In a lamp-heated epitaxy reactor, one silicon wafer (300 ± 0.2 mm by 0.775 mm, 128 g) lies level on this disc, which turns at 60 rpm. Sizes are cold, from the vertical axis.

- Wafer: centred, resting on its edge alone, there flush with the surround within 0.2 mm. Hot, its middle hangs 0.16 mm low. Lowered at 10 mm/s, it must not float.
- Support: three upright quartz tips with 5 mm ball ends, on a 350 mm circle at 30°, 150° and 270°. No side play, cold or hot.
- Lift pins: three, on a 227 mm circle at the same angles; 4 mm shanks, 60° flared heads of 5.4 mm that hang clear below the wafer.
- Surrounding ring: 378 mm bore, never nearer than 1.5 mm.
- Up to 1,150 °C in hydrogen, hydrogen chloride and trichlorosilane.
- Mass up to 750 g; palm load 150 N; 1,500 yearly.

Heat and hydrogen chloride decide the material: graphite spreads the heat, and 100 µm of silicon carbide seals it. All sizes here are in graphite and allow for that coat.

The disc is turned from a sawn slice, 372 mm across and 3.8 mm thick. A 301.5 mm pocket centres the wafer. Its wall is 0.8 mm high, so the wafer's edge lies 0.04 mm below the rim. A ledge sloping inward by 1° touches only the edge, and the floor is dished 0.15 mm to follow the hot wafer.

Gas trapped under a falling wafer would lift it, so 1 mm vents run through the floor in rings 3.5 mm apart. All vents are drawn with sharp mouths, over which the coat would crack and let hydrogen chloride in: both mouths of each must be brushed round to a 0.1 mm radius before coating.

On the underside, three radial slots with 90° flanks hold the ball tips without play, yet let the disc grow 0.7 mm over the quartz. Vents stop short of them. The pin holes are 4.7 mm, with 60° seats 5.8 mm wide that sink the heads below the floor.

CAD program (build123d, mm):

```python
"""Susceptor."""

from math import asin, cos, degrees, dist, radians, sin, sqrt, tan
from build123d import *
from build123d.topology import SkipClean

DISC_D = 372
THICKNESS = 3.8  # over a flat underside
BEVEL_WIDTH = 2.5  # the border falls gently to the edge
BEVEL_DROP = 0.2
EDGE_RADIUS = 0.5  # the coat would crack over a sharp edge
WAFER_D = 300
POCKET_D = WAFER_D + 1.5
WALL_HEIGHT = 0.8  # the wafer's face lies 0.04 below the rim
WALL_RADIUS = 0.25  # at lip and foot
LEDGE_WIDTH = 5
LEDGE_ANGLE = 1  # so that only the wafer's edge touches
FLOOR_D = 289
FLOOR_DEPTH = 1.2  # at its edge
DISH = 0.15  # follows the hot wafer's sag, so that the gas gap is even
ARMS = 3
FIRST_ARM = 30
PIN_CIRCLE_D = 227
PIN_HOLE_D = 4.7  # 4.4 at least when coated, for a pin's shank of 4
SEAT_D = 5.8
SEAT_ANGLE = 60  # sinks the pin's flared head of 5.4 below the floor
PIN_HOLE_BREAK = 0.2  # at the underside
SUPPORT_CIRCLE_D = 350
SLOT_LENGTH = 10  # radial, so that the disc stays centred as it grows
SLOT_WIDTH = 6  # at the mouth
SLOT_ANGLE = 90  # a ball-ended quartz tip of 5 bears on both flanks, without play
SLOT_DEPTH = 2.2  # the root stays clear of the tip
SLOT_RADIUS = 1.6
VENT_D = 1  # 0.8 when coated; through in the rim as in the floor
RING_PITCH = 3.5
SECTORS = 12  # the rings repeat so many times round the disc
FLOOR_COUNTS = [6, 12, 12, 24, 24, 24, 36, 36, 48, 48, 48, 60, 60, 60, 72, 72, 84, 84, 84, 96, 96, 96,
                108, 108, 120, 120, 120, 132, 132, 132, 144, 144, 144, 156, 156, 168, 168, 168, 180, 180, 180]
RIM_COUNTS = [204, 204, 216, 216, 216, 228, 228, 228]
FIRST_RIM_RING_D = 309.5
PIN_KEEP_OUT = 3  # no vent's centre lies this near to a pin's
SUPPORT_KEEP_OUT = 7  # nor this near to a support tip's
FLOOR_Z = THICKNESS - FLOOR_DEPTH
UNDER_EDGE = (DISC_D / 2, 0)
TOP_EDGE = (DISC_D / 2, THICKNESS - BEVEL_DROP)
BEVEL_START = (DISC_D / 2 - BEVEL_WIDTH, THICKNESS)
WALL_LIP = (POCKET_D / 2, THICKNESS)
WALL_FOOT = (POCKET_D / 2, THICKNESS - WALL_HEIGHT)
LEDGE_EDGE = (POCKET_D / 2 - LEDGE_WIDTH, THICKNESS - WALL_HEIGHT - LEDGE_WIDTH * tan(radians(LEDGE_ANGLE)))
FLOOR_EDGE = (FLOOR_D / 2, FLOOR_Z)
CORNER_RADII = {UNDER_EDGE: EDGE_RADIUS, TOP_EDGE: EDGE_RADIUS, WALL_LIP: WALL_RADIUS, WALL_FOOT: WALL_RADIUS}
DISH_RADIUS = (FLOOR_D / 2) ** 2 / (2 * DISH) + DISH / 2
DISH_CENTRE = (0, FLOOR_Z - DISH + DISH_RADIUS)
ARM_ANGLES = [FIRST_ARM + arm * 360 / ARMS for arm in range(ARMS)]


def polar(radius, angle):
    return radius * cos(radians(angle)), radius * sin(radians(angle))


def floor_z(radius):
    return DISH_CENTRE[1] - sqrt(DISH_RADIUS ** 2 - radius ** 2)


def vent_rings():
    """Radius, count and stagger (in pitches from an arm) of each ring.
    Every second ring is staggered, but for the one that runs through the pin holes."""
    for first, counts in ((RING_PITCH, FLOOR_COUNTS), (FIRST_RIM_RING_D / 2, RIM_COUNTS)):
        for ring, count in enumerate(counts):
            radius = first + ring * RING_PITCH
            at_pins = abs(radius - PIN_CIRCLE_D / 2) < PIN_KEEP_OUT
            yield radius, count, 0.5 if ring % 2 and not at_pins else 0


def kept_solid(place):
    """The graphite has no vents at the pin seats and over the support slots."""
    return any(dist(place, polar(PIN_CIRCLE_D / 2, arm)) < PIN_KEEP_OUT
               or dist(place, polar(SUPPORT_CIRCLE_D / 2, arm)) < SUPPORT_KEEP_OUT for arm in ARM_ANGLES)


def vent_places():
    places = [polar(radius, FIRST_ARM + (vent + stagger) * 360 / count)
              for radius, count, stagger in vent_rings() for vent in range(count)]
    return [(0, 0)] + [place for place in places if not kept_solid(place)]


def half_section():
    """Its corners, and the angles that part the dish's arc: each face ends between two rings of vents."""
    between = [radius + RING_PITCH / 2 for radius, _, _ in vent_rings()]
    underside = [(radius, 0) for radius in between]
    rim = [(radius, THICKNESS) for radius in reversed(between) if radius > POCKET_D / 2]
    floor = [0, *(radius for radius in between if radius < FLOOR_D / 2), FLOOR_D / 2]
    corners = [(0, FLOOR_Z - DISH), (0, 0), *underside, UNDER_EDGE, TOP_EDGE, BEVEL_START, *rim,
               WALL_LIP, WALL_FOOT, LEDGE_EDGE, FLOOR_EDGE]
    return corners, [degrees(asin(radius / DISH_RADIUS)) - 90 for radius in floor]


with BuildPart() as slot:
    with BuildSketch():
        SlotOverall(SLOT_LENGTH, SLOT_WIDTH)
    extrude(amount=SLOT_DEPTH, taper=SLOT_ANGLE / 2)
    fillet(slot.edges().group_by(Axis.Z)[-1], SLOT_RADIUS)

# The faces of rings and sectors stay unmerged: one face with thousands of holes is too heavy to mesh.
with SkipClean(), BuildPart() as susceptor:
    # Disc with its pocket, ledge and dished floor
    with BuildLine(Plane.XZ) as section:
        corners, dish_angles = half_section()
        FilletPolyline(corners, radius=[CORNER_RADII.get(corner, 0) for corner in corners[1:-1]])
        for inner, outer in zip(dish_angles, dish_angles[1:]):
            CenterArc(DISH_CENTRE, DISH_RADIUS, inner, outer - inner)
    sector = revolve(Face(section.wire()), Axis.Z, 360 / SECTORS, clean=False, mode=Mode.PRIVATE)
    with PolarLocations(0, SECTORS):
        add(sector, clean=False)

    # Three blind V slots in the underside
    with PolarLocations(SUPPORT_CIRCLE_D / 2, ARMS, FIRST_ARM):
        add(slot.part, clean=False, mode=Mode.SUBTRACT)

    # Lift pin holes with their seats
    with Locations((0, 0, floor_z(PIN_CIRCLE_D / 2))), PolarLocations(PIN_CIRCLE_D / 2, ARMS, FIRST_ARM):
        CounterSinkHole(PIN_HOLE_D / 2, SEAT_D / 2, THICKNESS, SEAT_ANGLE)
    with PolarLocations(PIN_CIRCLE_D / 2, ARMS, FIRST_ARM), Locations(Rotation(X=180)):
        CounterSinkHole(PIN_HOLE_D / 2, PIN_HOLE_D / 2 + PIN_HOLE_BREAK, 1, 90)

    # Vents
    with Locations(vent_places()):
        Hole(VENT_D / 2, THICKNESS + 1)

result = susceptor.part
```
